- Closes the rear of a flooded joint motor, holds its angle sensor and carries the joint's lower pivot.
- Datum: underside, on the joint's axis; x along the sensor's lead.
- Pivot bearing: ceramic, 8 × 16 × 4, entered from below, flush. At the joint's stop it takes 140 N sideways.
- An arm swings 1 mm below the underside; nothing may stand out.
- Motor case: rear face at z 11 with a Ø41.96 spigot, 2 high; three M3 threads on a Ø35 circle, first at 60°; M3 × 12 socket screws.
- Frame: a Ø45.6 hole round the part, from z 0 to 5; the lead leaves above it.
- Sensor board: Ø26 × 1, two M2 × 4 screws at y ±10, chip 1.3 high. The shaft's magnet ends at z 10.5 and must be 0.5–2 from the chip.
- Board and lead end get covered in silicone, poured to z 10 in the primed cup; no water may creep in. Lead: Ø3 in a Ø4.3 soft sleeve.
- Eight a year.

Bearing below, board above and a spigot on the same axis make this a turned piece. Aluminium, anodised, keeps its size in water.

- The bearing is bonded in a 16.02 mm seat. Its 140 N spreads over 16 × 4 mm, about 2 MPa.
- A 42 mm recess centres the cap on the case. The outside is 45 mm.
- The board stands at z 6.5, which leaves 1.7 mm from chip to magnet.
- It rests on two lands 5 mm wide. Elsewhere the floor is 1 mm deeper, so silicone runs under the board too.
- The M2 threads are blind, so they open no way from the water to the board.
- A bay 6 mm wide lets silicone close round the end of the lead's jacket. The lead leaves by a 4 mm hole that squeezes its sleeve.
- The three screws' heads lie in wells 4 mm deep, clear of the arm.

The part in OpenSCAD (millimetres):

```openscad
// Encoder cap. Its underside is at z = 4 here, so all heights are 4 more than the brief's.

$fn = 96;
eps = 0.01;

M2 = 2;
M3_CLEAR = 3.4;
M2_CORE = 1.6;
EDGE = 0.3;  // lead-in and edge break
FRAME_Z = 4;
SMALL_BEARING = [8, 16, 4];  // ISO 15, 618/8
RING_BOND = 0.02;  // a ceramic ring would crack if pressed on or into metal: it takes a retaining compound that lets it be drawn again
SMALL_SEAT = SMALL_BEARING[1] + RING_BOND;
SMALL_LIP = 14;
CASE_D = 45;
SPIGOT_D = 42;
CASE_Z = 15;
FLOOD_D = 4;
RECESS_H = 1.5;
CAP_Z = FRAME_Z;
CUP_D = 29;
CUP_Z = 10.5;
CAP_SCREW_R = 17.5;
CAP_SEAT_Z = 8;
CAP_WELL_D = 6;
// the board stands on two lands, so that the silicone runs under it
CUP_FLOOR_Z = 9.5;
LAND_W = 5;
LAND_R = 2.5;
// here the lead's jacket ends, with 1 of silicone under it and 1.5 over and beside it
BAY_X = [12, 19.5];
BAY_W = 6;
BAY_Z = 8.5;
ENCODER_LEAD_Z = 11;
ENCODER_SCREW_Y = 10;
// blind: no hole leads from the water to the board
ENCODER_THREAD = 3.7;
ENCODER_DRILL = 4.4;

CAP_SCREWS = [60, 180, 300];  // angles
ENCODER_SCREWS = [-ENCODER_SCREW_Y, ENCODER_SCREW_Y];

CAP_TOP = CASE_Z + RECESS_H;
POCKET_Z = CAP_Z + SMALL_BEARING[2];

CAP_POCKET = [
    [SMALL_LIP, POCKET_Z + 0.5],
    [SMALL_LIP, POCKET_Z],
    [SMALL_SEAT, POCKET_Z],
    [SMALL_SEAT, CAP_Z + EDGE],
    [SMALL_SEAT + 2 * EDGE, CAP_Z]
];
CAP_OUTSIDE = [
    [CASE_D - 2 * EDGE, CAP_Z],
    [CASE_D, CAP_Z + EDGE],
    [CASE_D, CAP_TOP - EDGE],
    [CASE_D - 2 * EDGE, CAP_TOP]
];
CAP_CUP = [
    [SPIGOT_D + 2 * EDGE, CAP_TOP],
    [SPIGOT_D, CAP_TOP - EDGE],
    [SPIGOT_D, CASE_Z],
    [CUP_D, CASE_Z],
    [CUP_D, CUP_Z]
];

// Solid of revolution from the (diameter, z) corners of its half section.
module turned(steps) {
    rotate_extrude()
        polygon([for (s = steps) [s[0] / 2, s[1]]]);
}

// The cup less the two lands on which the board stands.
module cup_floor() {
    offset(r = LAND_R) offset(delta = -LAND_R)
        difference() {
            circle(d = CUP_D);
            for (side = [-1, 1])
                hull()
                    for (y = [ENCODER_SCREW_Y, ENCODER_SCREW_Y + 2 * LAND_W])
                        translate([0, side * y]) circle(d = LAND_W);
        }
}

// What is milled out of the turned cup: the room under the board, and the lead's bay up to top.
module cup_rooms(top) {
    translate([0, 0, CUP_FLOOR_Z])
        linear_extrude(CUP_Z - CUP_FLOOR_Z + eps)
            cup_floor();
    translate([0, 0, BAY_Z])
        linear_extrude(top - BAY_Z + eps)
            hull()
                for (x = [BAY_X[0] + BAY_W / 2, BAY_X[1] - BAY_W / 2])
                    translate([x, 0]) circle(d = BAY_W);
}

module cap_screw_hole() {
    translate([0, 0, CAP_Z - eps]) {
        cylinder(d = M3_CLEAR, h = CAP_TOP - CAP_Z + 2 * eps);
        cylinder(d = CAP_WELL_D, h = CAP_SEAT_Z - CAP_Z + eps);
    }
}

module encoder_screw_hole() {
    translate([0, 0, CUP_Z - ENCODER_THREAD])
        cylinder(d = M2, h = ENCODER_THREAD + eps);
    translate([0, 0, CUP_Z - ENCODER_DRILL])
        cylinder(d = M2_CORE, h = ENCODER_DRILL + eps);
}

module cap() {
    difference() {
        turned(concat([[0, POCKET_Z + 0.5]], CAP_POCKET, CAP_OUTSIDE, CAP_CUP, [[0, CUP_Z]]));
        cup_rooms(CASE_Z);
        translate([(BAY_X[0] + BAY_X[1]) / 2, 0, ENCODER_LEAD_Z])
            rotate([0, 90, 0])
                cylinder(d = FLOOD_D, h = CASE_D / 2);
        for (a = CAP_SCREWS)
            rotate(a) translate([CAP_SCREW_R, 0, 0]) cap_screw_hole();
        for (y = ENCODER_SCREWS)
            translate([0, y, 0]) encoder_screw_hole();
    }
}

cap();
```
